A robot's base joint must turn 185° each way and be stopped dead by 187°. A dog on the turning column pushes this loose block along a channel in the base until it meets the channel's end. Radii are from the joint's axis, heights from the floor, in mm.

- Channel: milled iron, radii 316 to 368, floor at 262. A lip at 327 covers it from radius 355 outward.
- Channel ends: flat, 15 beyond the radial planes at 25.5° either side of its middle, which lies opposite the dog's zero position. To let the dog pass, both are open from 287 upward between radii 319 and 365.
- Dog: 40 round, at radius 342, reaching down to 290.
- Each end of the block carries a steel plate, 51 × 62 × 15, on two M6 screws, 28 apart radially at mid-height. They reach 17 into the block.
- Peak torque 13,000 N m. A crash may give 74 kN; the block may then be replaced.
- No lubrication.
- 150 a year.

The block must slide dry, carry 13,000 / 0.342 = 38 kN, and set the stopping angle. HDPE slides on iron without grease. Over the plate's 51 × 62 mm the push is 12 MPa on average, and more toward the top, where the dog pushes. A crash of 74 kN gives 23 MPa, about where HDPE yields, so the block is then renewed.

It is milled from plate as a piece of a ring, 51 mm wide and 64 high, which leaves 1 mm of play in the channel both ways.

The ends are radial planes at ±7°. The steel plates then lie flat against the channel's ends, below and beside the dog's gap, and the block travels 25.5 − 7 = 18.5° each way. The dog's centre stays 35 mm off the block's end, or 5.9°, so the joint stops at 180 + 18.5 − 7 − 5.9 = 185.6°. At ±8° it would stop at 183.6°, too soon.

The M6 threads are 19 mm deep. They only hold the plates on, as the push passes from face to face.

CAD program (OpenSCAD, mm):

```openscad
// Sliding stop. The z axis is the joint's; z = 0 is the block's underside, 262 above the floor, and its middle lies on +y.

$fn = 96;
eps = 0.01;

STOP_R = 342;
SLIDER_ANGLE = 7;  // to either side of +y
SLIDER_WIDTH = 51;
SLIDER_HEIGHT = 64;

// Socket screws that clamp a thickness of grip
BOLT_POINTS = [-14, 14];
BOLT_M = 6;
BOLT_LENGTH = 25;
BOLT_GRIP = 8;
PITCH = 1;

// A tapped hole down from z = 0, drilled deeper than its thread
module tapped(d, depth, pitch) {
    r = d / 2;
    core = (d - pitch) / 2;
    deep = depth + 2.5 * pitch;  // to the shoulder of the point
    point = core * tan(20);
    rotate_extrude()
        polygon([
            [0, -deep - point], [core, -deep], [core, -depth],
            [r, -depth], [r, eps], [0, eps]
        ]);
}

module slider() {
    rotate([0, 0, 90 - SLIDER_ANGLE])
        rotate_extrude(angle = 2 * SLIDER_ANGLE, $fn = 1440)
            translate([STOP_R - SLIDER_WIDTH / 2, 0])
                square([SLIDER_WIDTH, SLIDER_HEIGHT]);
}

difference() {
    slider();
    // Two tapped holes in each end, square to its face
    for (way = [1, -1], x = BOLT_POINTS)
        rotate([0, 0, 90 + way * SLIDER_ANGLE])
            translate([STOP_R + x, 0, SLIDER_HEIGHT / 2])
                rotate([-way * 90, 0, 0])
                    tapped(BOLT_M, ceil(BOLT_LENGTH - BOLT_GRIP + 2 * PITCH), PITCH);
}
```
